Vials in a sample changer stand in hollow racks with tempering water round the pockets. This part closes a rack from below.

Datum: the changer's upright axis; z = 0 on the joint face; the rack's middle at 0°; mm.

- Upper half, in polypropylene: its outline has radii 60.5 and 138.5, and straight sides 2.6 inside the ±45° lines. At the joint face a flange 2 thick widens it to radii 57.9 and 140.3, and to 0.8 from the ±45° lines. In this face a groove 1.2 deep follows the outline, from 0.7 outside to 0.3 inside.
- 25 pockets at radii 72 to 130 in steps of 14.5, at 0°, ±18° and ±36°. Under each is a socket of 4 bore, from z = −9.5 up to −7.9.
- Tray below: floor at z = −12.5, outer wall at radius 140.3. Kerbs 5 high reach out to radius 61.8 near ±45°. Dividers 4 wide and 10 high run along ±45°.
- Water at 0.3 bar, 5 to 60 °C, with no leaks.
- Condensate must drain away underneath.
- 12,000 a year.

Water pressure tries to push the floor off: about 11,200 mm² × 0.03 N/mm² = 336 N. A rim joint alone would leave the middle free to bulge, so a 4 mm stud enters the socket under each pocket. Shared among 25, that is 13 N a stud even if the rim carries nothing.

The part is moulded in polypropylene, like the upper half, so the two can be welded ultrasonically. A tongue 1 mm wide fills the groove. Tongue and studs are moulded 0.15 mm larger a side; this extra melts as the faces meet. A flange 1.5 mm thick backs the joint.

The floor is 2 mm thick and the walls 1.4 mm. The inner wall is set back to radius 62.3, which clears the kerbs by about 0.5 mm. Four feet, 1 mm high, let condensate pass under.

The model, in build123d:

```python
"""Rack floor. The joint face, z = 0 in the brief, lies at z = 59.5 here. As welded. Tongue and studs are moulded larger by bite a side; this melts, and runs into the traps above them as the flanges meet."""

from math import cos, radians, sin, sqrt
from build123d import *

XY = Plane.XY
CUT = Mode.SUBTRACT
KEEP = Mode.INTERSECT


def polar(r, *angles):
    return [(r * cos(radians(a)), r * sin(radians(a))) for a in angles]


FLOOR = 47
ROWS = 20
RACK_R = (60.5, 138.5)
WELD = 59.5
FLANGE_T = 1.5
SKIN = 1.4
RACK_GAP = 2.6
POCKET_LOW = 54
CUP_LOW, RACK_FEET, RACK_BASE = POCKET_LOW - 1 - SKIN, 1, 2
POCKET_R = [72 + 14.5 * i for i in range(5)]
ROW_ANGLES = [360 / ROWS * i for i in range(-2, 3)]
POCKETS = [p for r in POCKET_R for p in polar(r, *ROW_ANGLES)]
TONGUE, STUD_D, WELD_DEPTH, FLASH_TRAP, WELD_BITE = (-0.7, 0.3), 4, 0.9, 0.3, 0.15  # ultrasonic shear joints


def discs(spots, d):
    with BuildSketch() as sketch:
        with Locations(*spots):
            Circle(d / 2)
    return sketch.sketch


def pad(plane, sketch, start, end, draft=0, mode=Mode.ADD):
    """Extrudes a sketch from start to end on the axis square to its plane; the sides lean in by draft."""
    axis, solids = Vector(*map(abs, plane.z_dir)), []
    way = axis * (end - start)
    for face in sketch.faces():
        solid = Solid.extrude(Pos(axis * start) * plane.location * face, way)
        sides = [f for f in solid.faces() if abs(f.normal_at().dot(axis)) < 0.5]
        solids.append(solid.draft(sides, Plane(axis * start, z_dir=way), draft) if draft else solid)
    return add(solids, mode=mode)


def quadrant(inset, inner=0):
    """A rack's plan, about +x."""
    corner = (RACK_GAP + inset) * sqrt(2)
    with BuildSketch() as plan:
        Circle(RACK_R[1] - inset)
        Circle(RACK_R[0] + inset + inner, mode=CUT)
        Polygon((corner, 0), (corner + 200, -200), (corner + 200, 200), align=None, mode=KEEP)
        fillet(plan.vertices(), max(1.5 - inset, 0.6))
    return plan.sketch


def seam(bite=0):
    """The plan of the tongue that the floor is welded by."""
    return quadrant(TONGUE[0] - bite) - quadrant(TONGUE[1] + bite)


bite = 0

under, wide = FLOOR + RACK_FEET, TONGUE[1] - TONGUE[0]
base, stud = under + RACK_BASE, STUD_D + 2 * bite
with BuildPart() as floor:
    pad(XY, quadrant(-0.6, 2.4), WELD, under, 0.6)
    pad(XY, quadrant(-1.8, -0.8), WELD - FLANGE_T, WELD)
    pad(XY, quadrant(SKIN - 0.6, 2.4), WELD, base, 0.6, CUT)
    # a stud is welded to each cup against the water's pressure, and feet let condensate pass under
    pad(XY, seam(bite), WELD, WELD + WELD_DEPTH * (wide + 2 * WELD_BITE) / (wide + 2 * bite))
    pad(XY, discs(POCKETS, stud), base, base + (CUP_LOW - FLASH_TRAP - base) * ((STUD_D + 2 * WELD_BITE) / stud) ** 2)
    pad(XY, discs(polar(POCKET_R[0], -27, 27) + polar(POCKET_R[-1], -27, 27), 4), under, FLOOR, 5)

result = floor.part
```
